The first segment of a robotic finger is a nylon shell that can't carry the load itself. A pair of these parts, bonded inside it, does so. Taking the knuckle pin as datum, the middle joint's pin lies 42 mm ahead, and the drive pin 6.2 mm ahead and 6.2 mm below; all three are 3 mm. In a hard pinch the drive pin pulls each part with 180 N, while the middle joint loads it with 37 N across the finger and 83 N along it. The finger must stay slim and light. 900 a year.

Three pins in one plane and a load in that plane call for a flat plate. I use 1 mm 7075, laser-cut, with the pin holes drilled and reamed together in a jig so that both plates of a pair match.

Between the pins the plate narrows to 4.4 mm. The worst place is where this waist begins, 25 mm from the middle joint: 37 × 25 / (4.4² / 6) = 287 MPa of bending, plus 83 / 4.4 = 19 MPa along the plate. 7075-T6 yields near 500 MPa, so 1 mm is enough.

The eyes have a radius of 3.6 mm at the two joints and 2.9 mm at the drive pin, where 180 N on 3 mm² makes 60 MPa. Large arcs lead from the eyes into the waist and leave no sharp corner. Anodising protects the plate where the joint is open.

CAD program (CadQuery, mm):

```python
"""Finger side plate."""

import math
import cadquery as cq

CRANK = (6.2, -6.2)  # the drive pin, from the knuckle axis
PIVOT_D = 3
PLATE_THICK = 1
PLATE_EYE = 3.6
CRANK_EYE = 2.9


def polar(r, degrees, about=(0, 0)):
    return about[0] + r * math.cos(math.radians(degrees)), about[1] + r * math.sin(math.radians(degrees))


def outline(discs):
    """The wire that a taut band makes anticlockwise round discs (x, y, r); it passes a negative radius on its other side."""
    normals = [
        math.degrees(math.atan2(b[1] - a[1], b[0] - a[0]) - math.acos((a[2] - b[2]) / math.dist(a[:2], b[:2])))
        for a, b in zip(discs, discs[1:] + discs[:1])
    ]
    band = cq.Workplane("XY").moveTo(*polar(discs[0][2], normals[-1], discs[0]))
    for k, (x, y, r) in enumerate(discs):
        came, goes, after = normals[k - 1], normals[k], discs[(k + 1) % len(discs)]
        turn = (goes - came) % 360 if r > 0 else -((came - goes) % 360)
        band = band.threePointArc(polar(r, came + turn / 2, (x, y)), polar(r, goes, (x, y)))
        band = band.lineTo(*polar(after[2], goes, after))
    return band.close()


def plate_outline(length):
    return [
        (0, 0, PLATE_EYE),
        (*CRANK, CRANK_EYE),
        (17, -10.2, -8),
        (length - 9, -22.2, -20),
        (length, 0, PLATE_EYE),
        (length - 9, 22.2, -20),
        (9, 22.2, -20),
    ]


length = 42

result = (
    outline(plate_outline(length))
    .extrude(PLATE_THICK)
    .faces(">Z")
    .workplane(origin=(0, 0, PLATE_THICK))
    .pushPoints([(0, 0), (length, 0), CRANK])
    .hole(PIVOT_D)
)
```
